The antenna pod on a robotic mower shows the machine's state by a glowing rim that can be seen from all round the garden. This part is that rim, and it joins the pod's tray to its lens. Datum: the pod's own middle, z up, mm.
- Pod outline, corners (x, y, radius): (-82, -89, 32), (83, -89, 32), (87, 90, 10), (-89, 84, 10).
- Tray: its rim, 2.5 wide, follows that outline at z = 11. The ring is glued on.
- Lens: 2 thick, its top at z = 15. Its edge lies 5 inside the outline, and it is glued in.
- Coloured LEDs shine from inside the pod.
- Nothing metallic, because of the antenna.
- Rain, sun, knocks from branches. 60,000 a year.

The light starts inside and has to leave at the outside edge, so the ring itself is the light guide: clear polycarbonate, which also stands a knock. It must be colourless, because a tint would swallow those LEDs whose colour differs from its own, and of a UV-stabilised grade, because plain polycarbonate yellows and turns brittle in the sun.

Its section is an L. The lower leg, from z = 11 to 13, reaches 9 mm inward from the outline. Its inner edge faces the LEDs and takes in the light, and its underside is glued to the tray's 2.5 mm rim. The same leg gives the lens a ledge about 4 mm wide to be glued on.

The upper leg rises round the lens with a gap of about 0.2 mm at the ledge, which opens a little toward the top. Outside, the ring stands nearly upright to z = 13, then slopes in by 1.8 mm to its top at 14.7. The slope sends light upward as well as sideways, and leaves no sharp edge for a branch to catch. The mould parts at the foot, and the gate sits underneath, where it doesn't show.

CAD program (build123d, mm):

```python
"""Light ring. Light guide of the status light, round the pod's lens."""

import math
from itertools import accumulate
from build123d import *

POD = [(-82, -89, 32), (83, -89, 32), (87, 90, 10), (-89, 84, 10)]  # about its own middle
POD_RIM = 11
POD_TOP = 15
POD_RING_W = 5
LENS_T = 2


def tan(angle):
    return math.tan(math.radians(angle))


def outline(corners, inset=0, z=0):
    """A polygon (x, y, radius) with round corners, moved inward by inset."""
    points = [Vector(x, y, z) for x, y, _ in corners]
    turn = math.copysign(1, sum(a.cross(b).Z for a, b in zip(points, points[1:] + points[:1])))
    ends = []
    for k, (point, (*_, r)) in enumerate(zip(points, corners)):
        come, go = (point - points[k - 1]).normalized(), (points[(k + 1) % len(points)] - point).normalized()
        normals = [Vector(-way.Y, way.X) * turn for way in (come, go)]
        point = point + (normals[0] + normals[1]) * (inset / (1 + normals[0].dot(normals[1])))
        r = r and max(r - inset * math.copysign(1, come.cross(go).Z * turn), 0.3)
        half = math.acos(come.dot(go)) / 2
        ends.append((point - come * r * math.tan(half), point + (go - come).normalized() * r * (1 / math.cos(half) - 1), point + go * r * math.tan(half), r))
    edges = []
    for (a, middle, b, r), (following, *_) in zip(ends, ends[1:] + ends[:1]):
        edges += ([Edge.make_three_point_arc(a, middle, b)] if r else []) + [Edge.make_line(b, following)]
    return Wire(edges)


def ring(half, steps=None):
    """A smooth closed curve through its half at +y."""
    steps = steps or [0, *accumulate((b - a).length for a, b in zip(half, half[1:]))]
    return Wire([Edge.make_spline([Vector(p.X, side * p.Y, p.Z) for p in half], [(0, side, 0), (0, -side, 0)], parameters=steps, scale=False) for side in (1, -1)])


def headings(half):
    """The way that such a curve runs at each of its stations."""
    inner = [((b - a).normalized() * (c - b).length + (c - b).normalized() * (b - a).length).normalized() for a, b, c in zip(half, half[1:], half[2:])]
    return [Vector(0, 1, 0), *inner, Vector(0, -1, 0)]


def curve(stations, inset=0, z=0):
    """A level smooth outline through stations (x, y), moved inward by inset."""
    half = [Vector(x, y, z) for x, y in stations]
    steps = [0, *accumulate((b - a).length for a, b in zip(half, half[1:]))]
    return ring([p + Vector(way.Y, -way.X) * inset for p, way in zip(half, headings(half))], steps)


def tiers(shape, *levels, at=Plane.XY):
    """A solid through levels (inset, z) of one polygon or smooth outline."""
    draw = outline if len(shape[0]) == 3 else curve
    return Solid.make_loft([at * draw(shape, inset, z) for inset, z in levels], ruled=True)


def prism(shape, z0, z1, inset=0, draft=1, at=Plane.XY):
    """The outline at z0, drawn to z1 and narrowing on its way by the draft."""
    return tiers(shape, (inset, z0), (inset + abs(z1 - z0) * tan(draft), z1), at=at)


seat = POD_TOP - LENS_T
with BuildPart() as light:
    add(tiers(POD, (0, POD_RIM), (0.2, POD_TOP - 2), (2, POD_TOP - 0.3)))
    add([prism(POD, POD_TOP, seat, POD_RING_W - 0.3, 2), prism(POD, POD_TOP, POD_RIM - 1, POD_RING_W + 4)], mode=Mode.SUBTRACT)

result = light.part
```
